Design the cockpit wall of a wooden toy car, two per car, 40,000 a year. One shape serves both sides. Measure along the wall from the front axle, and up from the deck's top. The walls close by 7° each toward the nose.

All neighbours are 3 mm plywood:
- Deck: mortises 2.95 wide, from 17 to 35.4 and from 73 to 91.4.
- Nose: rises rearward at 24°, mid-plane through (11.6, 22.2), mortise there 5.3 long.
- Dashboard: leans forward 12°, its lap ending at (25.1, 19.5).
- Seat back: upright at 76.4, lap ending at height 21.
- Cowl: falls rearward at 20°, through (98.8, 20.5), mortise 5.8 long.
- Bulkhead: upright, front face at 109.8, fitted afterwards.

Between 44 and 65 the wall stays under 15 high. A leaning hand bends each wall with 1,700 N mm there and pulls up to 40 N at a deck joint. No glue; dry use.

Five plates and the deck meet this wall, so I make it one continuous plate, laser-cut from 3 mm plywood, that positions the nose, dashboard, seat back and cowl.

Friction alone is a poor answer to a 40 N pull. Each of the two 14 mm tenons therefore has a toe that reaches 4 mm forward under the deck. The wall drops in, slides forward, and the bulkhead stops it from sliding back. The toe is 3.5 mm deep; with the pull 2 mm from its root it bends at 40 x 2/(3 x 3.5²/6) = 13 MPa. A small nub on it draws the deck up tight.

At the opening the wall is 13 mm high and bends at 1,700/(3 x 13²/6) = 20 MPa, even without help from the deck.

The nose and cowl lie on sloping edges, located by tenons 5.5 and 6 mm long. The dashboard and seat back drop into open slots. These are cut wider than the sheet because the plates cross 7° off square.

The part in FreeCAD (millimetres):

```python
"""Side plate."""

import FreeCAD as App
import Part
from FreeCAD import Vector
from math import asin, atan, cos, degrees, radians, sin, tan

T = 3  # as gauged on each batch, 2.7 to 3.3: slots and tenon depths follow it, holes and tenon lengths don't
SLOT = T - 0.05  # across the sheet
GRIP = 0.2  # a mortise is this much shorter than its tenon, and a skew slot bites this much at its edges
NUB_H, NUB_R = 0.1, 1.5  # the nubs on the hooks crush, and take up 0.1 either way within a batch
EASE = 0.4  # lead-in on tenons and at the mouths of cross laps
SIDES = (-1, 1)
DECK_Z = 38
TOE = 7
SIDE_TIP = -25
SIDE_TENONS, SIDE_TENON = (24, 80), 14  # the front mortises lie behind the deck's front beam, which bears the axle's load and is whole
HOOK_L, HOOK_H = 4, 3.5  # each tenon hooks forward under the deck, and the bulkhead keeps it from sliding back
SCUTTLE, SCUTTLE_H = 33, 24.5
COCKPIT_FRONT, COCKPIT_REAR, COCKPIT_H = 44, 65, 13
BOLSTER, BOLSTER_H = 69, 26.5
NOSE_Y, NOSE_H, NOSE_SLOPE = 20, 26, 24
NOSE_TENON_AT, NOSE_TENON = 9.3, 5.5
DASH_Y, DASH_H, DASH_LEAN = 22.6, 30.3, 12
DASH_L = 17
DASH_LAP = 11
SEAT_Y = 75.8
SEAT_LAP_H = 21
BULKHEAD_Y = 110.5
COWL_Y = 108.4
COWL_H = 16.7
COWL_SLOPE = 20
COWL_TENON_AT, COWL_TENON = 11, 6
X_AXIS, Z_AXIS = Vector(1, 0, 0), Vector(0, 0, 1)
NOSE = App.Placement(Vector(0, NOSE_Y, DECK_Z + NOSE_H), App.Rotation(X_AXIS, NOSE_SLOPE))
COWL = App.Placement(Vector(0, COWL_Y, DECK_Z + COWL_H), App.Rotation(X_AXIS, -COWL_SLOPE))
DASH = App.Placement(Vector(0, DASH_Y, DECK_Z + DASH_H), App.Rotation(X_AXIS, 90 + DASH_LEAN))


def on_side(point):
    """A point of the body in the coordinates of a side plate."""
    return point.y / cos(radians(TOE)), point.z - DECK_Z


def seen_by_side(slope):
    """The slope of a plate, measured along a side plate."""
    return degrees(atan(tan(radians(slope)) * cos(radians(TOE))))


def skew_slot(slope):
    """The width of a slot where a side plate crosses a plate of this slope (90: upright)."""
    skew = asin(sin(radians(slope)) * sin(radians(TOE)))
    return T / cos(skew) + T * tan(skew) - GRIP


def corners_near(plate, points):
    """The edges through the sheet that are nearest to the points."""
    through = [e for e in plate.Edges if e.BoundBox.ZLength > T / 2]
    return [min(through, key=lambda e: e.CenterOfMass.distanceToPoint(point)) for point in points]


def outline(corners):
    """A plate through corners (x, y) or (x, y, radius)."""
    points = [Vector(c[0], c[1], -T / 2) for c in corners]
    plate = Part.Face(Part.makePolygon(points + points[:1])).extrude(Vector(0, 0, T))
    for x, y, radius in (c for c in corners if len(c) == 3):
        plate = plate.makeFillet(radius, corners_near(plate, [Vector(x, y, 0)]))
    return plate


def pair(place, width):
    """The two corners of a tenon's tip or a slot's mouth."""
    return [place.multVec(Vector(s * width / 2, 0, 0)) for s in SIDES]


def hooked_tenon():
    """A tenon down from the origin, with a toe toward -x that draws the deck up on a nub."""
    sole = -SLOT - HOOK_H
    tenon = outline([(0, 0), (0, -SLOT), (-HOOK_L, -SLOT), (-HOOK_L, sole, 1.5), (SIDE_TENON, sole, 1.5), (SIDE_TENON, 0)])
    tenon = tenon.makeChamfer(EASE, corners_near(tenon, [Vector(-HOOK_L, -SLOT, 0)]))
    nub = Part.makeCylinder(NUB_R, T, Vector(-HOOK_L / 2, NUB_H - SLOT - NUB_R, -T / 2))
    return tenon.fuse(nub).removeSplitter()


def seat(plane, slope, at):
    """The middle of a tenon, the slope there, and the height of the edge on which the plate lies."""
    u, h = on_side(plane.multVec(Vector(0, -at, 0)))
    angle = seen_by_side(slope)
    drop = (skew_slot(abs(slope)) + GRIP) / 2 / cos(radians(angle))
    middle = App.Placement(Vector(u, h, 0), App.Rotation(Z_AXIS, angle))
    return middle, lambda x: h - drop + (x - u) * tan(radians(angle))


nose_tenon, nose_edge = seat(NOSE, NOSE_SLOPE, NOSE_TENON_AT)
cowl_tenon, cowl_edge = seat(COWL, -COWL_SLOPE, COWL_TENON_AT)
nose_end = on_side(NOSE.Base)[0]
seat_at = on_side(Vector(0, SEAT_Y, DECK_Z))[0]
rear = on_side(Vector(0, BULKHEAD_Y, DECK_Z))[0] - (skew_slot(90) + GRIP) / 2 / cos(radians(TOE))
dash_u, dash_h = on_side(DASH.multVec(Vector(0, -DASH_LAP, 0)))
dash_lap = App.Placement(Vector(dash_u, dash_h, 0), App.Rotation(Z_AXIS, 90 - seen_by_side(90 - DASH_LEAN)))

side = outline([(SIDE_TIP, 0), (rear, 0), (rear, cowl_edge(rear)), (seat_at, cowl_edge(seat_at)), (seat_at, BOLSTER_H), (BOLSTER, BOLSTER_H, 1),
                (COCKPIT_REAR, COCKPIT_H, 3), (COCKPIT_FRONT, COCKPIT_H, 2), (SCUTTLE, SCUTTLE_H, 3),
                (nose_end + T, SCUTTLE_H), (nose_end, nose_edge(nose_end)), (SIDE_TIP, nose_edge(SIDE_TIP), 1)])
side = side.multiFuse([hooked_tenon().translated(Vector(u - SIDE_TENON / 2, 0, 0)) for u in SIDE_TENONS]).removeSplitter()
for middle, length in ((nose_tenon, NOSE_TENON), (cowl_tenon, COWL_TENON)):
    tip = middle * App.Placement(Vector(0, T / 2, 0), App.Rotation())
    tenon = Part.makeBox(length, 2 * T, T, Vector(-length / 2, -2 * T, -T / 2))
    side = side.fuse(tenon.transformed(tip.toMatrix())).removeSplitter()
    side = side.makeChamfer(EASE, corners_near(side, pair(tip, length)))

# cross laps with the seat back and the dashboard
width = skew_slot(90)
side = side.cut(Part.makeBox(width, BOLSTER_H, T, Vector(seat_at - width / 2, SEAT_LAP_H, -T / 2)))
width = skew_slot(90 - DASH_LEAN)
slot = Part.makeBox(width, DASH_L, T, Vector(-width / 2, 0, -T / 2))
side = side.cut(slot.transformed(dash_lap.toMatrix())).removeSplitter()
for mouth in (App.Placement(Vector(seat_at, BOLSTER_H, 0), App.Rotation()),
              dash_lap * App.Placement(Vector(0, SCUTTLE_H - dash_h, 0), App.Rotation())):
    side = side.makeChamfer(EASE, corners_near(side, pair(mouth, T)))

result = side
Part.show(result)
```
